We need 300 swinging bodies a year for a tilting rotary table; each hangs between two uprights and carries a platter with its drive, 36 kg of work and 203 Nm of tilting torque, in flood coolant. From the crossing of both axes, two 105 mm shimmed discs face it at ±271.5 mm, each with five M8 threads and two 8 mm dowels, 72 mm apart, on a 76 mm circle; the platter's 168 mm skirt ends 39.5 mm down, the spindle's 100 mm upper bearing lies from 54 to 72 mm down, and a 160 mm square brake plate begins at 126 mm. A 58 mm worm carrier crosses 72 mm to one side, 94 mm down, and an 80 mm square motor lies parallel to it, 162.3 mm to the other side; a 420 mm workpiece must turn between the ends, and nothing may swing beyond 192 mm. The body also holds a 12 mm stop pin in each end, 83 mm below the tilt axis, a belt cover on the side where the motor goes in, and panels underneath.

A 420 mm workpiece has to turn above the deck while motor and worm hide below it. I choose a U-shaped iron casting, stress relieved, then bored for spindle and worm in one set-up, because their 72 mm distance sets the mesh.

The body is 110 mm deep and 175 mm wide. Its lowest corner swings at √(87.5² + 150²) = 174 mm, inside the 192 mm allowed.

Two bays open downward. One takes the motor under a 10 mm deck. The other saves weight, and stops about 10 mm short of the worm carrier's bore.

The cheeks stand 464 mm apart and are 39.5 mm thick, enough to sink the M8 heads and the dowels. The full 203 Nm can enter at one cheek. Its two 8 mm dowels, 72 mm apart, could carry that alone: 203 Nm / 0.072 m = 2.8 kN each, or 56 MPa. A 20 mm fillet joins each cheek to the deck.

The part in build123d (millimetres):

```python
"""Cradle."""

from dataclasses import dataclass
from math import cos, radians, sin, tan
from build123d import *

HALF = 87.5
STOCK = 5
DRAFT = 1
CRADLE_X, CHEEK_X, CHEEK_R, DECK, BELLY = 271.5, 232, 90, -40, -150   # cradle, from the crossing of both axes
CHEEK_FILLET = 20
CHEEK_SEAT_D = 17.5
CHEEK_SEAT_X = 246
BAY_X, BAY_HALF, BAY_ROOF = (96, 258), 75.5, -50         # bays, closed from below by panels
BRAKE_Z, WORM_Z = -142.5, -95                            # rotary brake face and worm in the cradle
BEARING_D = 100
BEARING_W = 18
RELIEF_D = 90
SEAL_D, SEAL_W, THROAT, CHAMBER = 75, 8, 67, 120
ROTARY_REAR = 70.5
FIT, PIN_FIT = 0.02, 0.01                                # play of a pilot; grip of a pin
BEARING_SEAT = BEARING_D + FIT
EDGE_BREAK = 0.5
SHIM = 0.5                                               # behind the upper bearing, picked at assembly for 2 kN of preload
CAP_LAND = 125.4
PLATE_W = 160
PLATE_T = 16.5
DISC_Z = -0.5
DISC_T = 0.6
CLAMP_Z = DISC_Z - DISC_T
FREE_Z = CLAMP_Z - 0.6
TILT_BACK = -10
STOP_R = 83
STOP_D = 12
CENTRES = 72
CARRIER_D = 58
ECCENTRIC = 1
CARRIER_END = 79
WORM_CAP_H = 20
WORM_SEAL, FLANGE_GLAND = (20, 52, 7), (63.4, 1.5)       # both in the casting: lip seal at the belt, O-ring under the carrier's flange
ROTARY_SPAN = 234.3
HOOD_H = 48
SENSOR_L = 21
X, Y, Z = Vector(1, 0, 0), Vector(0, 1, 0), Vector(0, 0, 1)
UP, DOWN = (Align.CENTER, Align.CENTER, Align.MIN), (Align.CENTER, Align.CENTER, Align.MAX)
G18, G14, G12 = 9.73, 13.16, 20.96                       # pipe threads G1/8, G1/4, G1/2
PITCH = {3: 0.5, 4: 0.7, 5: 0.8, 6: 1, 8: 1.25, 10: 1.5, G18: 0.907, G14: 1.337, G12: 1.814}
CLEAR = {3: 3.2, 4: 4.5, 5: 5.5, 6: 6.6, 8: 9, 10: 11}


@dataclass
class Holes:
    """Like holes: mouths, the way out of the metal, diameter and depth; thread length, counterbore (d, depth)."""
    at: list
    out: Vector
    d: float
    depth: float
    thread: float = 0
    seat: tuple = ()
    ream: bool = False
    fine: float = 0

    @property
    def pitch(self):
        return self.fine or PITCH[self.d]

    @property
    def drill(self):
        core = self.d - self.pitch if self.thread else self.d
        return core if self.ream else round(core + 0.01, 1) if core < 13 else round(2 * core) / 2

    def places(self, lift=0):
        return [Plane(Vector(p) + self.out * lift, z_dir=self.out).location for p in self.at]

    def through(self, thickness, seat=(), gap=0):
        """The clearance holes of the piece that is screwed on here."""
        return Holes([Vector(p) + self.out * (gap + thickness) for p in self.at], self.out, CLEAR[self.d], thickness, seat=seat)


def polar(r, angle):
    return r * cos(radians(angle)), r * sin(radians(angle))


def circle_of(d, count, z, start=0):
    return [(*polar(d / 2, start + 360 * i / count), z) for i in range(count)]


def both(*values):
    return [s * v for v in values for s in (-1, 1)]


CHEEK_TAPS = Holes(circle_of(76, 5, TILT_BACK, 180), -Z, 8, FREE_Z - TILT_BACK, FREE_Z - TILT_BACK)
CHEEK_DOWELS = Holes([(*polar(38, a), TILT_BACK) for a in both(72)], -Z, 8, 7, ream=True)
PLATE_TAPS = Holes([(x, y, PLATE_T) for x in both(38) for y in both(73.5)], -Z, 5, 14, 11)
WORM_CAP_HOLES = Holes(circle_of(72, 4, WORM_CAP_H, 45), Z, 5.5, WORM_CAP_H, seat=(9.5, 9))
ROTARY_SLOTS = [(x, y) for x in both(50) for y in both(30)]
PANEL_HOLES = [(x, y) for x in (104, 172, 241) for y in both(81.5)] + [(265.5, y) for y in (-63, 0, 63)] + [(87, y) for y in both(30, 67)]
NOTCH_HALF = 20
PANEL_TAPS = Holes([(s * x, s * y, BELLY) for s in (1, -1) for x, y in PANEL_HOLES], -Z, 4, 11, 8.5)
HOOD_HOLES = Holes([(62.5 * i, -48, HOOD_H) for i in range(-4, 5)] + [(x, 48, HOOD_H) for x in both(44, 62.5, 125, 187.5, 250)]
                   + [(x, y, HOOD_H) for x in both(265.5) for y in both(20)], Z, 4.5, HOOD_H, seat=(8, HOOD_H - 9))
ROTARY_MOUNT_TAPS = Holes([(CENTRES - ROTARY_SPAN + x, HALF, WORM_Z + y) for x, y in ROTARY_SLOTS], Y, 5, 17, 12)
CRADLE_SIGHT = Holes([(-30, -HALF, WORM_Z)], -Y, G12, 44, 13)
CRADLE_FILLER = Holes([(5, -HALF, WORM_Z)], -Y, G14, 31, 13)
SENSOR_TAP = Holes([(-73.8, 9, DECK - SENSOR_L)], -Z, 8, SENSOR_L, SENSOR_L, fine=1)   # sensor M8, flush with the deck
CHEEK_SEATS = [Holes([(s * (CHEEK_X - CHEEK_FILLET), y, -x) for x, y, _ in CHEEK_TAPS.at], -s * X, CHEEK_SEAT_D, CHEEK_SEAT_X - CHEEK_X + CHEEK_FILLET)
               for s in (-1, 1)]
DECK_TAPS = Holes([(100, y, DECK) for y in both(43)], Z, 8, 18, 14)
STOP_HOLES = [Holes([(s * CRADLE_X, 0, -STOP_R)], s * X, STOP_D - FIT, 16, ream=True) for s in (-1, 1)]


def carrier_holes(at, out):
    """For a worm through the point at: its carrier's bore, off centre along z and open toward out, the flange's screws, the seal's seat."""
    mouth = Vector(at) + out * HALF - Z * out.Y * ECCENTRIC
    return (Holes([mouth], out, CARRIER_D, HALF + CARRIER_END + 1, seat=FLANGE_GLAND),
            Holes([mouth + (x, 0, y) for x, y, _ in WORM_CAP_HOLES.at], out, 5, 14, 11),
            Holes([Vector(at) - out * HALF], -out, WORM_SEAL[1], HALF - CARRIER_END))


ROTARY_CARRIER = carrier_holes((CENTRES, 0, WORM_Z), -Y)


def cradle_holes():
    cheeks = [Holes([(s * CRADLE_X, y, -x) for x, y, _ in like.at], s * X, d, CRADLE_X - CHEEK_X + CHEEK_FILLET / 2, ream=like.ream)
              for s in (-1, 1) for like, d in ((CHEEK_TAPS, CLEAR[8]), (CHEEK_DOWELS, 8 - PIN_FIT))]
    plate = Holes([(x, y, z + BRAKE_Z) for x, y, z in PLATE_TAPS.at], -Z, 5, PLATE_TAPS.depth, PLATE_TAPS.thread)
    hood = Holes([(x, HALF, WORM_Z - y) for x, y, _ in HOOD_HOLES.at], Y, 4, 9.5, 7.5)
    return cheeks + STOP_HOLES + [plate, ROTARY_CARRIER[1], hood, PANEL_TAPS, ROTARY_MOUNT_TAPS, CRADLE_SIGHT, CRADLE_FILLER, SENSOR_TAP, DECK_TAPS]


def drill(*patterns):
    cutters = []
    for h in patterns:
        tool = Solid.make_cylinder(h.drill / 2, h.depth, Plane((0, 0, 0), z_dir=-Z))
        for d, depth in ([(h.d, h.thread)] if h.thread else []) + ([h.seat] if h.seat else []):
            tool += Solid.make_cylinder(d / 2, depth, Plane((0, 0, 0), z_dir=-Z))
        cutters += [tool.moved(place) for place in h.places()]
    add(cutters, mode=Mode.SUBTRACT)


def steps(start, *lands):
    """The (r, z) corners of a stepped shaft or bore; each land is (diameter, where it ends)."""
    starts = [start] + [end for _, end in lands]
    return [(d / 2, z) for (d, end), begin in zip(lands, starts) for z in (begin, end)]


def turned(outside, inside=None, mode=Mode.ADD):
    inside = inside or [(0, outside[0][1]), (0, outside[-1][1])]
    revolve(Face(Wire.make_polygon([(r, 0, z) for r, z in outside + inside[::-1]])), Axis.Z, mode=mode)


def cut(plane, sketch, depth):
    extrude(plane * sketch, depth, dir=-plane.z_dir, mode=Mode.SUBTRACT)


def rounded(x0, x1, y0, y1, r):
    with BuildSketch(mode=Mode.PRIVATE) as s:
        with Locations(((x0 + x1) / 2, (y0 + y1) / 2)):
            RectangleRounded(abs(x1 - x0), abs(y1 - y0), r)
    return s.sketch


def rear_bores(at, end):
    back = at + BEARING_W
    return [(BEARING_SEAT, back + SHIM), (RELIEF_D, back + 1), (SEAL_D, back + 1 + SEAL_W), (THROAT, end)]


CRADLE_BORES = [(d, z + BRAKE_Z) for d, z in [(CAP_LAND, PLATE_T + 1.5), (CHAMBER, ROTARY_REAR)] + rear_bores(ROTARY_REAR, DECK - BRAKE_Z)]
UNDERSIDE = Plane((0, 0, BELLY), X, -Z)
CRADLE_ROOMS = [
    (UNDERSIDE, (*both(PLATE_W / 2 + 0.3, PLATE_W / 2 + 0.3), 5.5), BRAKE_Z + PLATE_T - BELLY),   # brake plate
    (UNDERSIDE, (-115, -65, *both(NOTCH_HALF), 8.5), SENSOR_TAP.at[0][2] - BELLY),                # sensor and brake hose
    (Plane((CENTRES - ROTARY_SPAN, HALF, WORM_Z), X, Y), (-43, 43, -41, 41, 5.5), 22),            # motor
    (Plane((-CRADLE_X, 0, 0), Z, -X), (-44, 14, -11, 11, 8.5), 28),                               # wires, from the tilt spindle
    (UNDERSIDE, (-255, -235, -11, 11, 9.5), 118)]                                                 # and on into the motor bay


def cradle_casting(stock=0):
    """stock: what is left on the deck and the cheeks' inner faces."""
    end, side, bottom, slope = CRADLE_X + STOCK, HALF + STOCK, BELLY - 3, tan(radians(DRAFT))
    low, high = slope * (DECK - bottom), slope * (CHEEK_R + 1 - DECK)
    half = [(end - low, bottom), (end, DECK), (end - high, CHEEK_R + 1), (CHEEK_X - stock, CHEEK_R + 1), (CHEEK_X - 2 * stock, DECK + stock)]
    y, z = polar(CHEEK_R, 4)
    with BuildPart() as p:
        with BuildSketch(Plane.XZ) as s:
            Polygon(*half, *[(-x, z) for x, z in half[::-1]], align=None)
            fillet([v for v in s.vertices() if abs(v.X) < CHEEK_X + 1 and v.Y < 0], CHEEK_FILLET - 2 * stock)
        extrude(amount=side + 1, both=True)
        with BuildSketch(Plane.YZ):
            with BuildLine():
                Polyline((-y, z), (-side, DECK), (low - side, bottom), (side - low, bottom), (side, DECK), (y, z))
                ThreePointArc((y, z), (0, CHEEK_R), (-y, z))
            make_face()
        extrude(amount=end + 1, both=True, mode=Mode.INTERSECT)
        with BuildSketch(Plane.XY.offset(bottom)):               # motor bay; the other stops short of the worm
            add(rounded(-BAY_X[1], -BAY_X[0], -BAY_HALF, BAY_HALF, 10))
            add(rounded(BAY_X[0] + 14, BAY_X[1], -BAY_HALF, BAY_HALF, 10))
        extrude(amount=BAY_ROOF - bottom, taper=1.5, mode=Mode.SUBTRACT)
        fillet(p.edges().filter_by_position(Axis.Z, BAY_ROOF - 0.01, BAY_ROOF + 0.01), 4)
    return p.part


with BuildPart() as p:
    add(cradle_casting())
    with Locations((0, 0, BELLY)):
        Box(2 * CRADLE_X, 2 * HALF, 300, align=UP, mode=Mode.INTERSECT)
    outside = p.edges().filter_by(lambda e: abs(e.center().X) > CRADLE_X - 1 or abs(e.center().Y) > HALF - 1)
    chamfer(outside.filter_by_position(Axis.Z, BELLY - 1, CHEEK_FILLET / 2) + p.edges().group_by(Axis.Z)[-1], EDGE_BREAK)   # body and cheeks
    turned(steps(BELLY, *CRADLE_BORES), mode=Mode.SUBTRACT)
    for face, room, depth in CRADLE_ROOMS:
        cut(face, rounded(*room), depth)
    drill(*ROTARY_CARRIER[::2], *cradle_holes(), *CHEEK_SEATS)
    with Locations(*[at for h in CHEEK_SEATS for at in h.places(-h.depth)]):
        Cone(CHEEK_SEAT_D / 2 - 5, CHEEK_SEAT_D / 2, 3, align=DOWN, mode=Mode.SUBTRACT)
    mouths = p.edges().filter_by(lambda e: e.is_closed and e.length > 3 * CHEEK_SEAT_D and CHEEK_X - CHEEK_FILLET < abs(e.center().X) < CHEEK_X + 1)
    chamfer(mouths, EDGE_BREAK)

result = p.part
```
